A geared motor steers two wheels of a shuttle through this shaft and a rack. Lengths are from the housing's mounting face, positive into the housing.
- Motor, on the negative side: an 18 mm hollow shaft with a 6 mm key to DIN 6885, from -5 to -80.
- Bearings: a 6204 (bore 20, 14 wide) at the face, and a 6203 (bore 17, 12 wide) from 70 to 82.
- Rack: a round 25 mm bar with module 2 teeth at 20 degrees, its middle at 55. Its pitch line passes 19 mm from the shaft's axis.
- The housing's bore is 43 mm between the bearings.
- Torque: 66 N m rated, 114 N m peak, both ways, over less than one turn.
- 40 a year.

Module 2 and a 19 mm pitch radius give 19 teeth, enough to avoid undercut at 20 degrees. The tips are 42 mm across and clear the housing by 0.5 mm.

The same few teeth work all the time, so the steel is 42CrMo4: turned, keyed, hobbed, induction hardened, and ground on its three seats. Shaft and teeth are one piece.

The face is 24 mm wide, because the round rack is 19 mm across at its tooth roots and the pinion should cover all of it. At peak the teeth push with 114 / 0.019 = 6 kN. Over the 18 mm that bear at its tip, that bends a tooth with about 520 MPa, which this steel stands when heat-treated.

A 26 mm shoulder backs the large bearing and a 22 mm one the small. The 18 mm stub runs to -70 and sees 100 MPa in torsion. Its keyway is 32 mm long.

The part in build123d (millimetres):

```python
"""Pinion."""

import math
from build123d import *

BASE = (Align.CENTER, Align.CENTER, Align.MIN)
WHEELBASE = 2360
AXLE_Y = WHEELBASE / 2
BAY = 180
INNER_Y = AXLE_Y - BAY
STEER_ARM = 125
MODULE = 2
TEETH = 19
BACKLASH = 0.15
PITCH = {3: 0.5, 4: 0.7, 5: 0.8, 6: 1, 8: 1.25, 10: 1.5, 12: 1.75, 14: 2, 16: 2}
LEAD_IN = 0.5  # the chamfer at the mouth of a fit


def cos(degrees):
    return math.cos(math.radians(degrees))


def tan(degrees):
    return math.tan(math.radians(degrees))


def core_d(d):
    return round(d - PITCH[d] + 0.01, 1)


def sunk_head(clearance):
    return round(2.04 * clearance, 1)  # ISO 10642, ISO 15065


def mouth_d(hole):
    return {"reamed": hole.d + 2 * LEAD_IN, "chamfered": hole.d + 2 * LEAD_IN, "countersunk": sunk_head(hole.d)}.get(hole.kind)


def bore(holes):
    """Cuts holes in the part that is being built. A blind thread has its core hole three pitches deeper."""
    for hole in holes:
        with Locations(Plane(hole.at, z_dir=hole.along)):
            with Locations((0, 0, -1)):
                Cylinder(hole.d / 2, hole.depth + 1, align=BASE, mode=Mode.SUBTRACT)
            if hole.kind == "blind tapped":
                Cylinder(core_d(hole.d) / 2, hole.depth + 3 * PITCH[hole.d], align=BASE, mode=Mode.SUBTRACT)
            if mouth_d(hole):
                Cone(mouth_d(hole) / 2, hole.d / 2, (mouth_d(hole) - hole.d) / 2, align=BASE, mode=Mode.SUBTRACT)


def outline(points, radius=0):
    with BuildSketch() as sketch:
        with BuildLine():
            if radius:
                FilletPolyline(*points, radius=radius, close=True)
            else:
                Polyline(*points, close=True)
        make_face()
    return sketch.sketch


def turned(profile, holes=()):
    """A round piece along z, from the corners (r, z) of its half section."""
    with BuildPart() as piece:
        revolve(Plane.XZ * outline(profile), Axis.Z)
        bore(holes)
    return piece.part


RACK_Y = AXLE_Y - STEER_ARM
PINION_R = MODULE * TEETH / 2
MESH_Z = RACK_Y - INNER_Y
FACE = 24
BIG_SEAT = (47, 14.2)
SMALL_Z = 70
STUB_D, STUB_END, KEY, KEY_L, KEY_Z, KEY_DEPTH = 18, -70, 6, 32, -44, 3.5  # DIN 6885
PINION_TIP = PINION_R + MODULE
PINION = [
    (0, STUB_END), (STUB_D / 2 - 0.8, STUB_END), (STUB_D / 2 + 0.006, STUB_END + 0.8), (STUB_D / 2 + 0.006, -3), (10.007, -2), (10.007, BIG_SEAT[1] - 0.1),
    (13, BIG_SEAT[1] - 0.1), (13, MESH_Z - FACE / 2), (PINION_TIP, MESH_Z - FACE / 2), (PINION_TIP, MESH_Z + FACE / 2), (11, MESH_Z + FACE / 2),
    (11, SMALL_Z), (8.506, SMALL_Z), (8.506, SMALL_Z + 11.2), (7.7, SMALL_Z + 12), (0, SMALL_Z + 12),
]


def tooth_gap():
    """One gap of the pinion, about the x axis."""
    base, root = PINION_R * cos(20), PINION_R - 1.25 * MODULE

    def flank(r):
        pressure = math.acos(base / r)
        angle = (math.pi * MODULE / 2 + BACKLASH) / (2 * PINION_R) - (tan(20) - math.radians(20)) + math.tan(pressure) - pressure
        return Vector(r * math.cos(angle), r * math.sin(angle))

    points = [flank(base + (PINION_TIP + 0.3 - base) * (k / 5) ** 2) for k in range(6)]
    foot = points[0] * (root / base)
    with BuildSketch() as gap:
        with BuildLine():
            Polyline((foot.X, 0), foot, points[0])
            Spline(*points)
            Line(points[-1], (PINION_TIP + 1, 0))
            mirror(about=Plane.XZ)
        make_face()
        fillet(gap.vertices().filter_by(lambda v: v.X < root and abs(v.Y) > 0.1), 0.38 * MODULE)
    return gap.sketch


with BuildPart() as pinion:
    add(turned(PINION))
    with BuildSketch(Plane.XY.offset(MESH_Z - FACE / 2)):
        with PolarLocations(0, TEETH, 180 / TEETH):
            add(tooth_gap())
    extrude(amount=FACE, mode=Mode.SUBTRACT)
    with BuildSketch(Plane.YZ.offset(STUB_D / 2)):
        with Locations((0, KEY_Z)):
            SlotOverall(KEY_L, KEY, rotation=90)
    extrude(amount=-KEY_DEPTH, mode=Mode.SUBTRACT)

result = pinion.part
```
